A ballast tank in a tractor's belly is cleaned through two openings, each shut from below by a flat steel cover. Design the seal between cover and tank floor.

From the centre of the opening: the opening is 440 × 280 with corners of radius 40. The cover is 510 × 350 with corners of radius 20. Fourteen M8 screws pass through the joint, into threads cut right through the tank floor: at x = 0, ±118.75 and ±237.5 on y = ±157.5, and at x = ±237.5 on y = ±52.5.

The seal holds 0.94 m of water, with sloshing, and sees mud and hosing outside. Both faces are painted plate as cut, not machined. The cover comes off for cleaning, and the seal should come away whole. We need 50 a year.

The joint must seal cold water at only 9 kPa, but between plates that are not truly flat. That calls for a soft, thick seal rather than a hard, thin one. EPDM stands water and weather.

I take 3 mm sheet of firm closed-cell EPDM sponge and let the screws squeeze it to 2.4, a fifth of its thickness, which leaves room to follow uneven plate.

Solid EPDM misses this by far. Rubber keeps its volume, and a ring 35 wide that grips both faces can hardly spread. Even a soft one, with a shear modulus of 0.5 MPa, needs 0.5 × 0.2 × (35/3)² = 13.6 MPa. Over its 55,400 mm² that is 54 kN a screw, where an M8 of class 8.8 gives about 17. In the sponge the cells give way instead. It pushes back with about 0.08 MPa, nearly nine times the water's pressure, for some 300 N a screw. Nothing stops the cover at 2.4, so the screws are turned in evenly until the cover touches the seal all round, then half a turn more, which is 0.6 mm.

The ring fills the whole land between opening and cover edge, 35 wide along the sides. The 9 mm screw holes lie in the middle of it, so at least 12 mm of rubber remains on either side of each hole. The floor's threads open into the tank, so the screws go in with locking adhesive, which seals them. One closed ring has no joints to leak, and lifts off in one piece.

Fifty a year don't repay a mould or a die, so it is laser-cut from sheet. The opening repeats the floor's radius of 40, so that no rubber hangs into the hole.

CAD program (build123d, mm):

```python
"""Manhole gasket, cut from firm closed-cell EPDM sponge. The cover squeezes it by a fifth."""

from build123d import *

MANHOLE = (440, 280)
MANHOLE_LAP = 35
MANHOLE_GASKET = 3
CLEAR = {3: 3.4, 4: 4.5, 5: 5.5, 6: 6.6, 8: 9, 10: 11, 12: 13.5, 16: 17.5, 20: 22}
Z = Vector(0, 0, 1)
CUT, FOOT = Mode.SUBTRACT, (Align.CENTER, Align.CENTER, Align.MIN)


def grid(xs, ys, zs=(0,)):
    return [(x, y, z) for x in xs for y in ys for z in zs]


def both(size, middle=0):
    return (middle - size, middle + size)


def facing(points, way=Z):
    return [Plane(point, z_dir=way).location for point in points]


def block(xs, ys, zs, radius=0, along=Axis.Z, mode=Mode.ADD):
    """A box between these limits, with the four edges along one axis rounded."""
    low, size = [min(s) for s in (xs, ys, zs)], [max(s) - min(s) for s in (xs, ys, zs)]
    box = Solid.make_box(*size, Plane(tuple(low)))
    add(box.fillet(radius, box.edges().filter_by(along)) if radius else box, mode=mode)


def rods(d, points, way, length, mode=Mode.ADD):
    with Locations(*facing(points, way)):
        Cylinder(d / 2, length, align=FOOT, mode=mode)


def holes(d, points, way, depth):
    rods(d, points, way, depth, CUT)


MANHOLE_U = (MANHOLE[0] + MANHOLE_LAP) / 2
MANHOLE_V = (MANHOLE[1] + MANHOLE_LAP) / 2
MANHOLE_SCREWS = grid([MANHOLE_U * k / 2 for k in range(-2, 3)], both(MANHOLE_V)) + grid(both(MANHOLE_U), both(MANHOLE_V / 3))


def manhole_plate(t):
    block(both(MANHOLE[0] / 2 + MANHOLE_LAP), both(MANHOLE[1] / 2 + MANHOLE_LAP), (-t, 0), 20)
    holes(CLEAR[8], MANHOLE_SCREWS, -Z, t)


with BuildPart() as gasket:
    manhole_plate(MANHOLE_GASKET)
    block(both(MANHOLE[0] / 2), both(MANHOLE[1] / 2), both(MANHOLE_GASKET), 40, mode=CUT)

result = gasket.part
```
